- Job: insulating base of a 690 V fuse holder. It carries two live contacts and mounts on a rail or panel.
- Datum: base centre on the panel plane; x lengthwise, z up.
- Rail: 35 mm top-hat, lips 1 or 1.5 mm, trough 24 mm. Panel: two screws, 7.5 mm holes, x = ±12.5.
- Contacts: 2 mm strip at z = 23, feet 20 mm wide, forked toward the centre. M3.5 screws from below at x = ±36.5, head seat z = 17.5. They enter tapped collars, 5.5 mm across, that reach down from the strip to z = 22.3.
- Under each foot, at x = ±32.5, a 2.4 mm wire spans 27.2 mm, its axis at z = 21.4.
- Rail clamp: M4 pin at x = 24, 6.8 mm head seated at z = 9.5. Its plate (7.6 wide, 1.8 thick, 8.5 reach) swings 90°, top at z = 2.3, then rises 0.8. A coil spring round the pin, 5.3 mm across, presses the plate down from z = 6.6.
- Loads: 250 N fuse pull, 10 Nm twist per contact, 830 N under the pin head.
- Poles join sideways; barriers and covers clip on.
- UL 94 V-0; 100,000 a year.

The body must insulate, hook onto a rail and resist twist, all in one piece. At 100,000 a year that means injection moulding, in PA6-GF30 V0 for stiffness and flame class.

It is an open-bottomed shell with 1.5 mm walls and deck, 2 mm tops under the contacts and 1.2 mm ribs, drafted to leave the mould along z. The rail recess is 35.6 mm wide. Two hooks reach 2 mm into it, behind one lip, and windows above them let the mould form their upper faces without a slide.

Cheeks 2.6 mm high beside each foot, and keys in its fork, take the 10 Nm that a single screw couldn't. A cross groove in each seat holds the wire.

The pin's head bears on a ring from 4.3 to 6.8 mm diameter: 830 / 21.8 = 38 MPa. Around the plate, a guard and a buttress stop its swing, and a pad at z = 3.1 backs its heel. Dovetails down the sides join the poles. Side catches take barriers, and four top slots take covers.

The model, in build123d:

```python
"""Body."""

from math import cos, radians, sin, tan
from build123d import *

LENGTH, WIDTH, CORNER = 85, 33.8, 7
WALL, TOP_WALL, RIB = 1.5, 2, 1.2
DRAFT, RIB_DRAFT = 1, 0.5
DECK_Z, SEAT_Z, RIM_Z = 15, 23, 14
IN_DECK = DECK_Z - WALL / 2
PEDESTAL_X, PEDESTAL_BLEND = 28, 3
HEEL_X, RIM_X, RIM_BLEND, EDGE_R = 28.3, 40.3, 3, 0.8
CHEEK_H, CHEEK_Y, CHEEK_R, CHEEK_SLOPE = 2.6, 13.6, 1.6, 55
KEY_Y, SEAT_PLAY = 7, 0.1  # two keys in the contact's fork share the terminal's 10 Nm with the cheeks
COVER_SLOT, COVER_SLOT_X, COVER_SLOT_Y = (4.4, 1.8), 33.2, 13.95
RAIL_X, FLOOR_Z, LIP_SLOT = 35.6 / 2, 4, 1.7
CATCH_Z = FLOOR_Z - LIP_SLOT
CROSS_X = RAIL_X + WALL
HOOK_Y, HOOK_W, HOOK_REACH, HOOK_LEAD, HOOK_WINDOW = 11.6, 5, 2, 0.5, (3, 5.6)
STEP_SLOT, STEP_REACH = 1.1, 0.4  # the thin lip goes home behind a step at each hook's root
FIX_PITCH, FIX_D = 25, 7.8
WELL_D, WELL_Z, WELL_BLEND = 13.8, 7.5, 1.2
COLLAR_D, COLLAR_RAMP = 13, (9.6, 11.8)  # inside the deep rail's 24 mm trough
HOOK_RAMP = 10.3  # at the hooks' end the collar is cut back further, so that the rail can tilt in
ARCH_X, ARCH_Z = 5.5, 3
INNER_Y, INNER_Z, BRACE_X = 6.3, 9.5, 37.8
OUTER_Y, OUTER_Z, OUTER_END = 12.3, 4.5, (36.6, 9.8)
STRUT_X, PIP, PIP_D, POST_X, POST_D = 25, (32.5, 9.2), 2.2, 26.2, 3.8
TROUGH_Z = 19  # floor under the jaw spring's groove
DOVETAIL_X, DOVETAIL_Z, DOVETAIL_H = 24, 2, 11.3
FRAME_W, FRAME_OUT, SOCKET_W, DOVETAIL_ANGLE, DOVETAIL_PLAY = 11.4, 1.5, 5.6, 70, 0.15
SOCKET_LEAD = 1.2
TONGUE_X, TONGUE_R, SKID_Z, PANEL_DEPTH = 7.5, 1.2, 2, 0.3
WINDOW_W, WINDOW_Z = 4.6, (5, 12)
SLIT_X, SLIT_RIBS, SLIT_BACK_Y = (-8.7, -6.5), (-9.5, -3.1), 13.2
BARB_X, BARB_Z, BARB, WEDGE = 12.2, 8, (2.4, 0.5, 2), (1, 1.4, 3)
CLIP_SPAN, STUD_PITCH, OVERALL, SCREW_X = 56.5, 100, 120, 36.5
STRIP = 2
FOOT_W = 20
LEAF_W = 10
LEAF_H = 29.5
SPLAY = 30
FORK_Y = 2.8
FORK_R = 0.6
PRONG_W = 3.6
THREAD_D = 3.5
THREAD_COLLAR = 0.7
HEEL_Y, STUD_Y, TAB_Y = (v / 2 - SCREW_X for v in (CLIP_SPAN, STUD_PITCH, OVERALL))
CROTCH_Y = FORK_Y + (FOOT_W - PRONG_W) / 2 * tan(radians(SPLAY)) - LEAF_W / cos(radians(SPLAY))
WIRE = 2.4
BOW_BACK = 14.4
BOW_R = 5.2
BOW_Y, BOW_Z = -4, -1.6  # its back is trapped under the foot, in a groove of the seat
LATCH_X = 24
PLATE_W = 7.6
PLATE_T = 1.8
PLAY = 0.2
GUARD_R, GUARD_END, NOTCH_Y = PLATE_W / 2 + PLAY, 3, -9
LIFT = 0.8  # up to the pad that backs the plate's heel
LEDGE_L = 5  # once lifted, the plate lies behind this ledge and can't swing open
BUTTRESS = (8.5, 1.5)
HEAD_D = 6.8
HEAD_Z = 9.5
PIN_BORE, COIL_POCKET, COIL_Z = 4.3, 5.7, 6.6
SCREW_L = 20
SCREW_HOLE = 3.9
BOSS_D = 9.2
BLADE_H = 15
SCREW_Z = SEAT_Z + LEAF_H - BLADE_H - SCREW_L  # the screw's tip is the stop for the fuse blade


def drafted(outline, z0, z1, draft=DRAFT):
    """An outline at z0 that narrows toward z1."""
    with BuildPart() as part:
        with BuildSketch(Plane.XY.offset(z0)):
            add(outline)
        extrude(amount=z1 - z0, taper=draft)
    return part.part


def peg(x, y, d, z0, z1, draft=DRAFT):
    with BuildSketch() as outline, Locations((x, y)):
        Circle(d / 2)
    return drafted(outline.sketch, z0, z1, draft)


def pad(x, y, size, z0, z1, draft=DRAFT, angle=0):
    with BuildSketch() as outline, Locations((x, y)):
        Rectangle(*size, rotation=angle)
    return drafted(outline.sketch, z0, z1, draft)


def rib(start, end, top, bottom):
    middle, run = (Vector(start) + Vector(end)) / 2, Vector(end) - Vector(start)
    return pad(middle.X, middle.Y, (run.length, RIB), top, bottom, RIB_DRAFT, run.get_signed_angle(Vector(1, 0)))


def across(points, y0=-WIDTH, y1=WIDTH, radius=0):
    """A side profile of (x, z) points, from y0 to y1."""
    with BuildPart() as part:
        with BuildSketch(Plane.XZ.offset(-y0)) as profile:
            Polygon(*points, align=None)
            if radius:
                fillet(profile.vertices(), radius)
        extrude(amount=y1 - y0, dir=(0, 1, 0))
    return part.part


def block(x, y, z):
    return across([(x[0], z[0]), (x[1], z[0]), (x[1], z[1]), (x[0], z[1])], *y)


def both_ends(points):
    return points + [(-x, z) for x, z in reversed(points)]


def hull(wall=0, top=0):
    """Deck and pedestals; with walls, the room inside them."""
    step = PEDESTAL_X + wall
    with BuildPart() as part:
        with BuildSketch():
            RectangleRounded(LENGTH - 2 * wall, WIDTH - 2 * wall, CORNER - wall)
        extrude(amount=SEAT_Z - top, taper=DRAFT)
        if not wall:
            fillet(part.edges().group_by(Axis.Z)[-1], EDGE_R)
        with BuildSketch(Plane.XZ) as saddle:
            Polygon(*both_ends([(step, DECK_Z - wall), (step + 0.2, SEAT_Z)]), align=None)
            fillet(saddle.vertices().group_by(Axis.Y)[0], PEDESTAL_BLEND + wall)
        extrude(amount=WIDTH, both=True, mode=Mode.SUBTRACT)
    return part.part


def underside(reach=LENGTH):
    """All that lies under the rim, which rises toward both ends."""
    return across(both_ends([(reach, -reach), (reach, RIM_Z), (RIM_X, RIM_Z), (HEEL_X, 0)]), -reach, reach, RIM_BLEND)


def pedestal_ribs(latch):
    top, root, end, side = SEAT_Z - 1, CROSS_X - 0.5, LENGTH / 2 - 1, WIDTH / 2 - 1
    with BuildPart() as outer:
        add(rib((root, OUTER_Y), (OUTER_END[0] + RIB / 2, OUTER_Y), top, FLOOR_Z))
        add(rib((OUTER_END[0], OUTER_Y), (OUTER_END[0], side), top, FLOOR_Z))
        add(across([(RAIL_X, 0), (end, 0), (end, OUTER_END[1]), OUTER_END, (RAIL_X, OUTER_Z)]), mode=Mode.SUBTRACT)
    with BuildPart() as ribs:
        add(rib((root, INNER_Y), (end, INNER_Y), top, INNER_Z))
        add(rib((CROSS_X, -INNER_Y), (BRACE_X, INNER_Y), top, INNER_Z))
        if latch:  # under the deck, the latch's boss takes the place of the inner ribs
            add(across([(0, 0), (LATCH_X, 0), (PEDESTAL_X + RIB, INNER_Z), (PEDESTAL_X, DECK_Z), (0, SEAT_Z)]), mode=Mode.SUBTRACT)
        add(rib((STRUT_X, OUTER_Y), (BRACE_X, INNER_Y), top, INNER_Z))
        add(peg(*PIP, PIP_D, top, INNER_Z, RIB_DRAFT))
        add(across([(HEEL_X, INNER_Z), (end + 1, INNER_Z), (end + 1, RIM_Z), (BRACE_X + 1, RIM_Z)]), mode=Mode.SUBTRACT)
        add(outer.part)
        mirror(about=Plane.XZ)
        add(peg(SCREW_X, 0, BOSS_D, top, SCREW_Z))
        add(block((PEDESTAL_X, SCREW_X), (-OUTER_Y, OUTER_Y), (TROUGH_Z, top)))
        add(hull(WALL / 2, TOP_WALL / 2), mode=Mode.INTERSECT)
    return ribs.part


def dovetails(side, play=0):
    """Sockets on the +Y wall or, with play, the next pole's tenons on the -Y wall."""
    depth = FRAME_OUT + 0.5
    foot = SOCKET_W + 2 * FRAME_OUT / tan(radians(DOVETAIL_ANGLE)) - 3 * play
    y, z = (WIDTH / 2 - DOVETAIL_PLAY, 0) if side > 0 else (play - WIDTH / 2 - FRAME_OUT, DOVETAIL_Z)
    with BuildSketch() as outline, Locations((DOVETAIL_X, y), (-DOVETAIL_X, y)):
        Trapezoid(foot, depth, DOVETAIL_ANGLE, align=(Align.CENTER, Align.MIN))
    return drafted(outline.sketch, z, DOVETAIL_Z + DOVETAIL_H, RIB_DRAFT)


def sockets():
    """The dovetail sockets, with their flared mouths."""
    mouth = both_ends([(SOCKET_W / 2 + SOCKET_LEAD, DOVETAIL_Z), (SOCKET_W / 2 - SOCKET_LEAD, DOVETAIL_Z + 2 * SOCKET_LEAD)])
    with BuildPart() as part:
        add(dovetails(1))
        with GridLocations(2 * DOVETAIL_X, 0, 2, 1):
            add(across(mouth, WIDTH / 2 - DOVETAIL_PLAY / 2, WIDTH / 2 + FRAME_OUT))
    return part.part


def top_pockets():
    """Wells for the panel screws and the latch pin, windows over the rail hooks, grooves for the jaw springs."""
    room = WIRE / 2 + PLAY
    with BuildPart() as part:
        with BuildSketch(Plane.YZ.offset(SCREW_X + BOW_Y), Plane.YZ.offset(-SCREW_X - BOW_Y)), Locations((0, SEAT_Z + BOW_Z - room)):
            RectangleRounded(BOW_BACK + 2 * (BOW_R + room), LEAF_H / 2, BOW_R + room, align=(Align.CENTER, Align.MIN))
        extrude(amount=WIRE / 2 + SEAT_PLAY, both=True)
        for side in (1, -1):
            add(peg(side * FIX_PITCH / 2, 0, WELL_D, WELL_Z, SEAT_Z, -DRAFT))
            add(pad(HOOK_WINDOW[0] / 2 - RAIL_X, side * HOOK_Y, HOOK_WINDOW, CATCH_Z, SEAT_Z, -RIB_DRAFT))
        add(peg(LATCH_X, 0, HEAD_D + 2 * PLAY, HEAD_Z, SEAT_Z, -RIB_DRAFT))
    return part.part


def side_pockets():
    """Window and slit that take a phase barrier's catches."""
    through = (WIDTH / 2 - WALL - 0.5, WIDTH)
    with BuildPart() as part:
        add(block((-WINDOW_W / 2, WINDOW_W / 2), through, WINDOW_Z))
        add(block((-WINDOW_W / 2, WINDOW_W / 2), (WIDTH / 2 - WALL, WIDTH), (WINDOW_Z[1], DECK_Z)))
        add(block(SLIT_X, through, (FLOOR_Z, DECK_Z - WALL)))
    return part.part


def contact_seat():
    """Cheeks beside the contact's foot and roots, and the keys in its fork. Origin on the contact screw's axis at seat height, Y toward the end of the base."""
    slope, corner = tan(radians(SPLAY)), Vector(FOOT_W / 2 + SEAT_PLAY, FORK_Y + SEAT_PLAY / 2)
    x, y = PRONG_W / 2 + SEAT_PLAY, CROTCH_Y - SEAT_PLAY / slope
    with BuildPart() as reach:
        with BuildSketch(Plane.XY.offset(-EDGE_R)) as cheek, Locations(corner):
            Polygon((0, 0), (LEAF_W, -LEAF_W * slope), (LEAF_W, LEAF_W), (0, LEAF_W), align=None)
            fillet(cheek.vertices().sort_by_distance(corner)[0], FORK_R)
        extrude(amount=SEAT_Z)
        split(bisect_by=Plane(Location((CHEEK_Y, 0, CHEEK_H), (0, CHEEK_SLOPE, 0))), keep=Keep.BOTTOM)
    with BuildPart() as part:
        with BuildSketch(Plane.XY.offset(-SEAT_Z)), Locations((0, -SCREW_X)):
            RectangleRounded(WIDTH, LENGTH, CORNER)
        extrude(amount=SEAT_Z + CHEEK_H, taper=DRAFT)
        fillet(part.edges().group_by(Axis.Z)[-1], CHEEK_R)
        add(reach.part, mode=Mode.INTERSECT)
        with BuildSketch():
            Polygon((x, HEEL_Y), (KEY_Y, HEEL_Y), (KEY_Y, y - (KEY_Y - x) * slope), (x, y), align=None)
        extrude(amount=STRIP)
        mirror(about=Plane.YZ)
    return part.part


def body_end(latch):
    """One end of the body: the latch's, or the hooks'."""
    with BuildPart() as end:
        # Screw well, and the half collar that stands on the panel or in the rail's trough
        add(peg(FIX_PITCH / 2, 0, WELL_D + 2 * WALL, FLOOR_Z, IN_DECK, -DRAFT))
        fillet(end.edges().group_by(Axis.Z)[0], WELL_BLEND)
        add(peg(FIX_PITCH / 2, 0, COLLAR_D, FLOOR_Z, 0))
        ramp = COLLAR_RAMP[1] if latch else HOOK_RAMP
        add(across([(COLLAR_RAMP[0], 0), (FIX_PITCH, 0), (FIX_PITCH, FLOOR_Z), (ramp, FLOOR_Z)]), mode=Mode.SUBTRACT)

        # Cross wall, ribs and dovetail frame
        add(pad((RAIL_X + CROSS_X) / 2, 0, (CROSS_X - RAIL_X, WIDTH - WALL), 0, IN_DECK, -RIB_DRAFT))
        add(pedestal_ribs(latch))
        with BuildSketch(Plane.XY.offset(DOVETAIL_Z)), Locations((DOVETAIL_X, WIDTH / 2 + FRAME_OUT)):
            RectangleRounded(FRAME_W, FRAME_OUT + RIB, EDGE_R, align=(Align.CENTER, Align.MAX))
        extrude(amount=DECK_Z - DOVETAIL_Z, taper=DRAFT)

        with Locations(Location((SCREW_X, 0, SEAT_Z), -90)):
            add(contact_seat())
    return end.part


def latch_boss():
    """Bearing for the pin, with heel pad and ledge; the guard stops the plate when it is shut, the buttress when it is open."""
    middle = GUARD_R + RIB / 2
    with BuildPart() as boss:
        add(peg(LATCH_X, 0, 2 * (GUARD_R + RIB), CATCH_Z + LIFT, SEAT_Z, -RIB_DRAFT))
        add(block((0, LATCH_X), (-WIDTH, WIDTH), (0, SEAT_Z)), mode=Mode.SUBTRACT)
        add(block((CROSS_X - PLAY, LATCH_X), (-middle, middle), (FLOOR_Z, SEAT_Z)))
        add(pad(LATCH_X - LEDGE_L / 2, -middle, (LEDGE_L, RIB), CATCH_Z + PLAY, SEAT_Z, -RIB_DRAFT))
        with BuildSketch():
            with BuildLine():
                FilletPolyline((RAIL_X, middle), (LATCH_X + middle, middle), (LATCH_X + middle, -GUARD_END), radius=middle)
            trace(line_width=RIB)
        extrude(amount=SEAT_Z, taper=-RIB_DRAFT)
        add(pad(LATCH_X + GUARD_R + BUTTRESS[0] / 2, -INNER_Y, BUTTRESS, CATCH_Z - PLATE_T, SEAT_Z, -RIB_DRAFT))
        add(hull(WALL / 2, TOP_WALL / 2), mode=Mode.INTERSECT)
    return boss.part


half = WIDTH / 2
with BuildPart() as body:
    add(hull())
    add(hull(WALL, TOP_WALL), mode=Mode.SUBTRACT)

    # Rail recess; a tongue of each side wall reaches into the rail's trough
    add([block(x, (-WIDTH, WIDTH), (0, FLOOR_Z)) for x in ((TONGUE_X, RAIL_X), (-RAIL_X, SLIT_X[1]))], mode=Mode.SUBTRACT)
    fillet(body.edges().filter_by(Axis.Y).filter_by_position(Axis.X, -FIX_PITCH / 2, FIX_PITCH / 2).group_by(Axis.Z)[0], TONGUE_R)
    add(block((-RAIL_X, RAIL_X), (-WIDTH, 0), (0, SKID_Z)), mode=Mode.SUBTRACT)

    # Sunk panel, wedge and barbs for a phase barrier
    wall = Plane((0, half, 0), x_dir=(1, 0, 0), z_dir=(0, -cos(radians(DRAFT)), -sin(radians(DRAFT))))
    with BuildSketch(wall), Locations((SLIT_X[0], 0)):
        Rectangle(TONGUE_X - SLIT_X[0], 2 * SEAT_Z, align=(Align.MIN, Align.CENTER))
    extrude(amount=PANEL_DEPTH, both=True, mode=Mode.SUBTRACT)
    with BuildSketch(Plane.YZ.offset(SLIT_X[1])), Locations((half - PANEL_DEPTH - PLAY, FLOOR_Z)):
        Polygon((0, 0), (0, -WEDGE[2]), (WEDGE[1], 0), align=None)
    extrude(amount=WEDGE[0])
    with BuildSketch(Plane.YZ.offset(BARB_X), Plane.YZ.offset(-BARB_X)), Locations((half - PLAY, BARB_Z)):
        Polygon((0, 0), (BARB[1], 0), (BARB[1] / 2, BARB[2]), (0, BARB[2]), align=None)
    extrude(amount=BARB[0] / 2, both=True)

    # Arched spine between the wells, ribs behind the barrier slit, lintel over the window
    add(rib((-COLLAR_RAMP[0], 0), (COLLAR_RAMP[0], 0), IN_DECK, 0))
    with BuildSketch(Plane.XZ):
        with BuildLine():
            ThreePointArc((-ARCH_X, 0), (0, ARCH_Z), (ARCH_X, 0))
            Line((ARCH_X, 0), (-ARCH_X, 0))
        make_face()
    extrude(amount=RIB, both=True, mode=Mode.SUBTRACT)
    add([rib((x, 0), (x, half - 1), IN_DECK, FLOOR_Z) for x in SLIT_RIBS])
    add(rib(*[(x, SLIT_BACK_Y) for x in SLIT_RIBS], IN_DECK, FLOOR_Z))
    add(block((SLIT_RIBS[1], -SLIT_RIBS[1]), (half - WALL - RIB, half - 1), (WINDOW_Z[1], IN_DECK)))

    add([body_end(True), body_end(False).mirror(Plane.YZ), peg(-POST_X, 0, POST_D, DECK_Z, INNER_Z), dovetails(-1, DOVETAIL_PLAY)])

    # Latch: notch for the plate, boss, spring pocket and bore
    add(block((RAIL_X - 1, LATCH_X), (NOTCH_Y, GUARD_R), (0, FLOOR_Z)), mode=Mode.SUBTRACT)
    add(latch_boss())
    add([peg(LATCH_X, 0, COIL_POCKET, CATCH_Z + LIFT, COIL_Z), peg(LATCH_X, 0, PIN_BORE, COIL_Z, HEAD_Z, 0)], mode=Mode.SUBTRACT)

    add([sockets(), side_pockets(), top_pockets(), underside()], mode=Mode.SUBTRACT)

    # Fixed rail hooks, chamfered to lead the lip in
    tip, step, step_z = HOOK_REACH - RAIL_X, STEP_REACH - RAIL_X, FLOOR_Z - STEP_SLOT
    hook = [(-CROSS_X, 0), (tip - 2 * HOOK_LEAD, 0), (tip, 2 * HOOK_LEAD), (tip, CATCH_Z - HOOK_LEAD), (tip - HOOK_LEAD, CATCH_Z),
            (step, CATCH_Z), (step, step_z), (-CROSS_X, step_z)]
    add([across(hook, y - HOOK_W / 2, y + HOOK_W / 2) for y in (HOOK_Y, -HOOK_Y)])

    # Fixing holes, contact screw holes, slots for terminal covers
    add([peg(x, 0, FIX_D, 0, WELL_Z) for x in (FIX_PITCH / 2, -FIX_PITCH / 2)], mode=Mode.SUBTRACT)
    with Locations((0, 0, SEAT_Z)):
        with GridLocations(2 * SCREW_X, 0, 2, 1):
            CounterBoreHole(SCREW_HOLE / 2, (THREAD_D + STRIP) / 2 + PLAY, THREAD_COLLAR + PLAY)
        with GridLocations(2 * COVER_SLOT_X, 2 * COVER_SLOT_Y, 2, 2):
            Box(*COVER_SLOT, 2 * TOP_WALL, mode=Mode.SUBTRACT)

result = body.part
```
